A router is held by its round barrel between a fixed half collar and this removable front half. Datum: barrel axis, with z 0 at the deck this piece stands on; the collar's front face is at y 0, rear is +y.

- Barrels vary from 64 to 65 mm; the collar's bore is 65.1 mm. All must be gripped firmly against weight, motor torque and vibration.
- Two M5 × 25 socket screws at x ±46 mm, z 6 mm, enter the collar from the front. Its threads are 15 mm deep. Tightening torque is 2 N m, about 2 kN each.
- Posts of 9.94 mm stand at x ±35, y −31 mm and must not be touched.
- The table comes down to z 13.5 mm.
- Dry workshop; clamped and released now and then.
- Quantity: 1,500 a year.

To grip a 64 mm barrel the cap must travel about 1 mm further than for a 65 mm one. Each ear therefore starts 2 mm from the collar, and a gap remains on the smallest barrel.

The cap is a bow of 6061 aluminium, bored 65 mm and 6.5 mm thick, milled from plate and anodised. That section bends enough to follow a smaller barrel; the stress there is estimated at 180 MPa and remains to be tested. Its outer radius of 39 mm passes the posts with 2.8 mm to spare.

The height is 12 mm, 1.5 mm below the table at its closest. The ears are 10 mm thick, so the screws reach 13 mm into the collar and do not bottom. Their holes are 5.5 mm. A 5.5 mm radius blends each ear into the bow, where the bending would otherwise meet a sharp corner.

The part in OpenSCAD (millimetres):

```openscad
// Clamp cap.

$fn = 96;

CLEAR = [[4, 4.5], [5, 5.5], [6, 6.6]];
LIFT_T = 8;
BLEND_R = 5.5;
BARREL_D = 65;  // the standard barrel of a trim router
COLLAR_TOP = 21;
LIP_T = 1;
CAP_D = 78;
CAP_H = COLLAR_TOP - LIP_T - LIFT_T;
CAP_GAP = 2;  // the cap springs onto barrels of 64 to 65
EAR_X = 52;
EAR_T = 10;
EAR_R = 2;
CLAMP_D = 5;
CLAMP_X = 46;
eps = 0.01;

// The front half of the motor clamp: a bow with two ears.
module cap_bow() {
    linear_extrude(CAP_H)
        offset(r = EAR_R) offset(delta = -EAR_R)
            difference() {
                offset(r = -BLEND_R) offset(delta = BLEND_R) {
                    circle(d = CAP_D, $fn = 192);
                    square([2 * EAR_X, 2 * (CAP_GAP + EAR_T)], center = true);
                }
                circle(d = BARREL_D, $fn = 192);
                translate([-EAR_X - eps, -CAP_GAP])
                    square([2 * (EAR_X + eps), CAP_D]);
            }
}

module clamp_holes() {
    for (x = [-CLAMP_X, CLAMP_X])
        translate([x, -CAP_GAP + eps, CAP_H / 2])
            rotate([90, 0, 0])
                cylinder(d = lookup(CLAMP_D, CLEAR), h = EAR_T + 2 * eps);
}

difference() {
    cap_bow();
    clamp_holes();
}
```
